- Work floor of a bench pipetting robot and base of its tower; 300 a year.
- Datum, mm: housing's front centre; x right, y back, z 0 on top.
- Pillars below, M3 screws flush on top: x ±236 at y 83, 245, 407, 605; x 0, ±141 at y 56.
- Tower, M5 from above: (±150,468), (0,434).
- Ware rails, M3 from above: x 0, ±139.9 at y 107, 204.5, 302, 399.5.
- Clip posts, M3 from below: x −44.4, −33.4, 93.4, 104.4 at y 206.3, 303.8, 401.3.
- Pressed pins: 6 mm at (−169.25,132.5), (−205,311), (−180,359), (−180,400); 4 mm at (−169.25,249.5), (−157,311).
- Back panel: M3 into rear edge, y 628, z −4, x 0, ±200.
- Earth M4 (200,560), its ring on a toothed washer that bites through anodising; cable clip M3 (20,551); 16 mm cable hole (−205,602).
- Room: behind y 31 (hood's handle), 509 wide to y 415, 500 to 626, 457 to 628.
- 25 N downward; 670 N pull on a tower screw; ethanol, UV.

The deck has to locate everything that the robot visits, so one flat plate carries all the holes. I mill it from aluminium plate, drill it in a jig, ream the holes for the pressed pins to H7 and anodise it against ethanol and UV, with these holes plugged because the film would narrow them.

It is 8 mm thick. That gives the tower's M5 screws 1.5 diameters of thread, enough for 670 N, and leaves the M3 holes in the rear edge centred in the metal. Between pillars 472 mm apart, a strip 200 mm wide bends 25 x 472³ / (48 x 69,000 x 8,533) = 0.09 mm under 25 N.

The outline steps in from 508 to 496 and then 448 mm to pass the housing. The two inner corners on each side have a 4.5 mm radius for the cutter. Pillar screws are countersunk, so the surface wipes clean. Threads for the tower and rails go right through, which lets swarf and rinse water out. The front top edge has a 2.5 mm bevel.

CAD program (OpenSCAD, mm):

```openscad
// Deck. Here z 0 is the bench: the deck's top, the brief's z 0, lies at z 96.

$fn = 96;

DEPTH = 630;
LEDGE_Z = 88;
DECK_Z = 96;
BACK_Y = 628;
FRAME_HALF = 249;
DECK_HALF = 254;
DECK_Y = 40;
DECK_BEVEL = 2.5;
PILLAR_X = 236;
PILLARS = [
    for (s = [-1, 1], y = [83, 245, 407, 605]) [s * PILLAR_X, y],
    for (x = [-141, 0, 141]) [x, 56]
];
DECK_PORT = [-205, 602];
OPENING_HALF = 224;
SBS = [127.76, 85.48];
NEST = [128.4, 86.2];
NEST_PITCH = 97.5;
RAIL_Y0 = 107;
SPINE_HALF = 5;
SIDE_RAIL_W = 13;
NEST_YS = [for (k = [0:2]) RAIL_Y0 + (k + 0.5) * NEST_PITCH];
TAB_YS = [for (k = [0:3]) RAIL_Y0 + k * NEST_PITCH];
WARE_X = SPINE_HALF + SBS[0] / 2;
SIDE_RAIL_X = SPINE_HALF + NEST[0];
WARE_YS = [for (y = NEST_YS) y - (NEST[1] - SBS[1]) / 2];  // two clips press the ware against the middle rail and the front tabs
CLIP_PAD = [31, 37];
CLIP_POCKET = 4.25;
CLIP_HOLE = 4;
CLIP_RISE = CLIP_POCKET + NEST[0] - SBS[0];
POST = [17, 6.5];
POST_PITCH = 11;
REAGENT_AT = [-178.5, 191];
MIX_AT = [-181, 311];
REAGENT_PINS = [[9.25, -58.5], [9.25, 58.5]];
MIX_PINS = [[-24, 0], [24, 0]];
PIN_DS = [6, 4];
CHUTE_PINS = [for (y = [359, 400]) [-180, y]];
LOOP_Y = 560;
HOOD_Y = 411;
CLIP_REACH = 9;

POSTS = [
    for (s = [-1, 1], y = WARE_YS)
        [s * WARE_X + (CLIP_PAD[0] + CLIP_PAD[1]) / 2 - CLIP_HOLE,
         y + SBS[1] / 2 + CLIP_RISE + POST[1] / 2]
];

// M3 screws
M3 = 3;
M3_PITCH = 0.5;
M3_CLEARANCE = 3.4;
M3_SINK_R = 1.15 * M3;

DECK_SCREWS = PILLARS;
SILL_SCREWS = [[-150, 468], [0, 434], [150, 468]];
BACK_SCREW_XS = [-200, 0, 200];
BACK_SCREW_L = 10;
RAIL_SCREWS = [for (s = [-1, 0, 1], y = TAB_YS) [s * (SIDE_RAIL_X + SIDE_RAIL_W / 2), y]];
POST_SCREWS = [for (post = POSTS, s = [-1, 1]) post + [s * POST_PITCH / 2, 0]];
DECK_CLIP_SCREW = [20, LOOP_Y - CLIP_REACH];
DECK_EARTH_SCREW = [200, 560];

eps = 0.01;


module outline() {
    r = 4.5;  // inner corners
    offset(r = -r) offset(delta = r)
        for (c = [[DECK_HALF, HOOD_Y - 1], [FRAME_HALF - 1, DEPTH - 8], [OPENING_HALF, BACK_Y]])
            translate([-c[0], DECK_Y])
                square([2 * c[0], c[1] - DECK_Y]);
}

// Holes of diameter d through the deck
module through(d, places) {
    for (at = places)
        translate([at[0], at[1], LEDGE_Z - eps])
            cylinder(d = d, h = DECK_Z - LEDGE_Z + 2 * eps);
}

module countersinks(places) {
    for (at = places)
        translate([at[0], at[1], DECK_Z - M3_SINK_R])
            cylinder(r1 = 0, r2 = M3_SINK_R + eps, h = M3_SINK_R + eps);
}

module thread_hole(d, pitch, depth) {
    cylinder(d = d, h = depth);
    cylinder(d = d - pitch, h = depth + 2 * pitch);
}

module pin_holes(at, pins) {
    for (i = [0, 1])
        through(PIN_DS[i], [at + pins[i]]);
}

module front_bevel() {
    side = DECK_BEVEL * sqrt(2);
    translate([0, DECK_Y, DECK_Z])
        rotate([45, 0, 0])
            cube([2 * DECK_HALF + 2, side, side], center = true);
}

module deck() {
    difference() {
        translate([0, 0, LEDGE_Z])
            linear_extrude(DECK_Z - LEDGE_Z)
                outline();
        front_bevel();

        // clearance holes
        through(M3_CLEARANCE, DECK_SCREWS);
        countersinks(DECK_SCREWS);
        through(M3_CLEARANCE, POST_SCREWS);

        // tapped holes
        through(5, SILL_SCREWS);
        through(M3, RAIL_SCREWS);
        through(M3, [DECK_CLIP_SCREW]);
        through(4, [DECK_EARTH_SCREW]);
        for (x = BACK_SCREW_XS)
            translate([x, DEPTH, LEDGE_Z + 4])
                rotate([90, 0, 0])
                    thread_hole(M3, M3_PITCH, BACK_SCREW_L + 2 * M3_PITCH);

        pin_holes(REAGENT_AT, REAGENT_PINS);
        pin_holes(MIX_AT, MIX_PINS);
        through(PIN_DS[0], CHUTE_PINS);
        through(16, [DECK_PORT]);
    }
}

deck();
```
